On top of each arc chute of a breaker we need a cover that stops the hot gas from blowing upward or toward the operator in front, and lets it out at the sides.

The chute is ceramic, 80 mm wide and 167 mm long, and may be 1% off in either size after firing. Its top is open over 62 x 131 mm. Two M6 cross bolts pass through it 7 mm below the top, 10 mm from the rear end and 12 mm from the front end; they can also hold the cover, which must drop on from above. Barriers can stand as near as 62 mm to each side of the chute's middle. The gas comes in short, violent puffs, and a heat shield will be cemented under the cover. Three per breaker, so 3,000 a year.

A steel hood can take the puffs and the heat. At 3,000 a year one forming die pays, so a laser-cut blank of 2 mm DC01 is formed in one stroke, then trimmed, tumbled and painted.

The crown's underside stands 6 mm above the chute. Along the middle the sides bulge to 106 mm, which leaves a slot 11 mm wide beside each chute wall and 9 mm to the barriers. These skirts hang 6 mm below the chute's top, so the gas turns down and out. At the ends the hood closes in to 1 mm off the chute, which takes up the firing scatter and keeps the gas from the front, except for a slit at the corners. There the reliefs end 1.5 mm above the chute's top, and the crown's corners are drawn closed above them to an outside radius of 6 mm. Cut right through the crown, each relief would leave a hole of 6.5 x 4.5 mm, through which hot gas could blow upward and, at the two front corners, toward the operator. What is left is a slit of 1.5 mm over the chute, through which a little gas can still leak, at the front corners too.

At the four corners, ears reach 20 mm below the chute's top. Their slots, 6.6 mm wide and open below, drop over the cross bolts. Six raised pads, 1.5 mm high, stiffen the flat crown against the puffs.

The model, in build123d:

```python
"""Chute cap. Turns the gas aside: it leaves under the two skirts.

The chute's top is z = 497 and its middle x = 0; the operator's side is toward +y."""

import math
from build123d import *

SIDES = (1, -1)
CHUTE_X = 40
CHUTE_Y = (55, 222)
CHUTE_HEEL = 46
CHUTE_BOLTS, CAP_TOP, CAP_FOOT, CAP_T, CAP_RIBS = ((65, 490), (210, 490)), 505, 477, 2, (99, 139, 179)
CAP_SKIRT = 53
CAP_R = 6
FIRED = 1
CAP_EAR = CHUTE_X + FIRED + CAP_T  # a soft washer under each ear takes up the room


def polar(centre, radius, angle):
    return centre[0] + radius * math.cos(math.radians(angle)), centre[1] + radius * math.sin(math.radians(angle))


def heading(a, b):
    return math.degrees(math.atan2(b[1] - a[1], b[0] - a[0]))


CUT = Mode.SUBTRACT


def outline(*corners):
    """A face through corners (u, v) or (u, v, radius)."""
    points, runs, edges = [Vector(c[0], c[1]) for c in corners], [], []
    for k, (corner, at) in enumerate(zip(corners, points)):
        if len(corner) > 2 and corner[2]:
            back, on = (points[k - 1] - at).normalized(), (points[(k + 1) % len(points)] - at).normalized()
            half = math.radians(back.get_angle(on)) / 2
            reach, crown = corner[2] / math.tan(half), corner[2] / math.sin(half) - corner[2]
            runs.append((at + back * reach, at + (back + on).normalized() * crown, at + on * reach))
        else:
            runs.append((at,))
    if sum(a.cross(b).Z for a, b in zip(points, points[1:] + points[:1])) < 0:
        runs = [run[::-1] for run in runs[::-1]]
    for run, following in zip(runs, runs[1:] + runs[:1]):
        if len(run) == 3:
            edges.append(Edge.make_three_point_arc(*run))
        if (following[0] - run[-1]).length > 1e-6:
            edges.append(Edge.make_line(run[-1], following[0]))
    return Face(Wire(edges))


def symmetric(*half):
    return outline(*half, *((-corner[0], *corner[1:]) for corner in half[::-1]))


def rect(u0, u1, v0, v1, radius=0):
    return outline((u0, v0, radius), (u1, v0, radius), (u1, v1, radius), (u0, v1, radius))


def lever(a, radius_a, b, radius_b):
    """Two round ends and their tangents."""
    way, flare = heading(a, b), math.degrees(math.acos((radius_a - radius_b) / math.dist(a, b)))
    tail, tip = [polar(a, radius_a, way + t) for t in (flare, 180, -flare)], [polar(b, radius_b, way + t) for t in (-flare, 0, flare)]
    return Face(Wire([Edge.make_three_point_arc(*tail), Edge.make_line(tail[2], tip[0]), Edge.make_three_point_arc(*tip), Edge.make_line(tip[2], tail[0])]))


def along_x(x0, x1, *sketches, mode=Mode.ADD, draft=0):
    """Extrudes sketches in (y, z) from x0 to x1."""
    return extrude([Plane.YZ.offset(x0) * s for s in sketches], x1 - x0, taper=draft, mode=mode)


def along_z(z0, z1, *sketches, mode=Mode.ADD, draft=0):
    """Extrudes sketches in (x, y) from z0 to z1."""
    return extrude([Plane.XY.offset(z0) * s for s in sketches], z1 - z0, taper=draft, mode=mode)


def chute_cap_body(wall):
    """The drawn cap's outside, or the room under it: a crown with ribs, whose forked ears straddle the chute and whose skirts stand off it."""
    (rear, front), top, ear = CHUTE_Y, CAP_TOP - wall, CAP_EAR
    rim = symmetric((ear, rear - CAP_T - FIRED), (ear, 76, 6), (CAP_SKIRT, 87, 14), (CAP_SKIRT, 188, 14), (ear, 199, 6), (ear, front + CAP_T + FIRED))
    with BuildPart(mode=Mode.PRIVATE) as body:
        along_z(CAP_FOOT, top, Face(rim.outer_wire().offset_2d(-wall)) if wall else rim)
        uprights = body.edges().filter_by(Axis.Z).group_by(Axis.Y)
        fillet([*body.faces().sort_by(Axis.Z)[-1].edges(), *uprights[0], *uprights[-1]], CAP_R - wall)  # the crown's corners are drawn closed
        along_z(top, top + 1.5, *(rect(s * (11 + 0.4 * wall), s * (47 - 0.4 * wall), y - 3.5 + 0.4 * wall, y + 3.5 - 0.4 * wall, 3 - 0.4 * wall) for s in SIDES for y in CAP_RIBS), draft=45)
    return body.part


outside, inside, lip = chute_cap_body(0), chute_cap_body(CAP_T), CAP_EAR - CAP_R
with BuildPart() as part:
    add(outside)
    add(inside, mode=CUT)
    along_z(CAP_FOOT, 498.5, *(rect(s * (lip - 0.5), s * CAP_SKIRT, y - 2.5, y + 2.5, 1) for s in SIDES for y in (CHUTE_Y[0] - FIRED, CHUTE_Y[1] + FIRED)), mode=CUT)  # the corners are relieved to 1.5 above the chute, and closed over that
    along_z(CAP_FOOT, 494, rect(-lip, lip, CHUTE_HEEL, CHUTE_Y[1] + 6), mode=CUT)
    along_x(-CAP_SKIRT, CAP_SKIRT, rect(CHUTE_BOLTS[0][0] + 8, CHUTE_BOLTS[1][0] - 8, CAP_FOOT - 10, 491, 3), *(lever(bolt, 3.3, (bolt[0], CAP_FOOT - 5), 3.3) for bolt in CHUTE_BOLTS), mode=CUT)

result = part.part
```
